A tube rack has two plastic discs, one above the other, joined by four outer pillars. Design the middle column, which props the upper disc against a hand leaning on it (100 N) and hides the drive hub's screw from acid drips.

Datum: the lower disc's top face, on the rack's axis. The upper disc's underside is at 197 mm. That disc is 18 mm thick with a 6.6 mm centre hole. Through the lower disc comes the hub's 40 mm boss, 6 mm high, with a washer 30 x 4 on it and a screw head 10 mm across and 6 high.

The rack lifts off the hub by hand, and the column must come with it and find the boss again. Four thumb screws with 20 mm heads stand on a 49 mm radius. Openings in the upper disc start at 38 mm radius. 120 a year.

Boss, washer and screw head together stand 16 mm above the lower disc. A socket 18 mm deep in the column's lower end covers them all with 2 mm to spare. It is 40.1 mm across, so it also centres on the boss, and a 1 mm chamfer helps it find the boss when the rack goes back.

The outside is 60 mm. That leaves a 10 mm wall round the socket, 9 mm to the thumb screws' heads, and keeps the column clear of the upper disc's openings. The load is slight: 100 N on the 1,560 mm² round the socket is 0.06 MPa.

At the top an M6 thread, 15 mm deep, takes a 30 mm screw through the upper disc, with 12 mm in the plastic. The column hangs from that screw when the rack is lifted, so nothing ties it to the hub.

Polypropylene stands both acid and alkali. The part is round, so it is turned from rod to 197 mm, with its outer edges chamfered.

CAD program (FreeCAD, mm):

```python
"""Column."""

import FreeCAD as App
import Part
from FreeCAD import Vector

PITCH = {3: 0.5, 4: 0.7, 5: 0.8, 6: 1, 8: 1.25, 12: 1.75}
LONG_THREAD = 15
DISC_T = 18
LOWER_Z = 582
UPPER_Z = 797
COLUMN_D = 60
PILLAR_H = UPPER_Z - LOWER_Z - DISC_T
HUB_BOSS = 40
NZ = Vector(0, 0, -1)


def drill(shape, points, way, d, depth):
    for p in points:
        shape = shape.cut(Part.makeCylinder(d / 2, depth, p, way))
    return shape


def tap_blind(shape, points, way, m, depth):
    """A blind thread, drilled three pitches deeper."""
    shape = drill(shape, points, way, m, depth)
    return drill(shape, points, way, m - PITCH[m], depth + 3 * PITCH[m])


BOSS_HOLE = HUB_BOSS + 0.1
COLUMN_SOCKET = 18

part = Part.makeCylinder(COLUMN_D / 2, PILLAR_H)
part = part.makeChamfer(0.5, [e for e in part.Edges if isinstance(e.Curve, Part.Circle)])
part = part.cut(Part.makeCylinder(BOSS_HOLE / 2, COLUMN_SOCKET))
part = part.cut(Part.makeCone(BOSS_HOLE / 2 + 1, BOSS_HOLE / 2, 1))
part = tap_blind(part, [Vector(0, 0, PILLAR_H)], NZ, 6, LONG_THREAD)

result = part
Part.show(result)
```
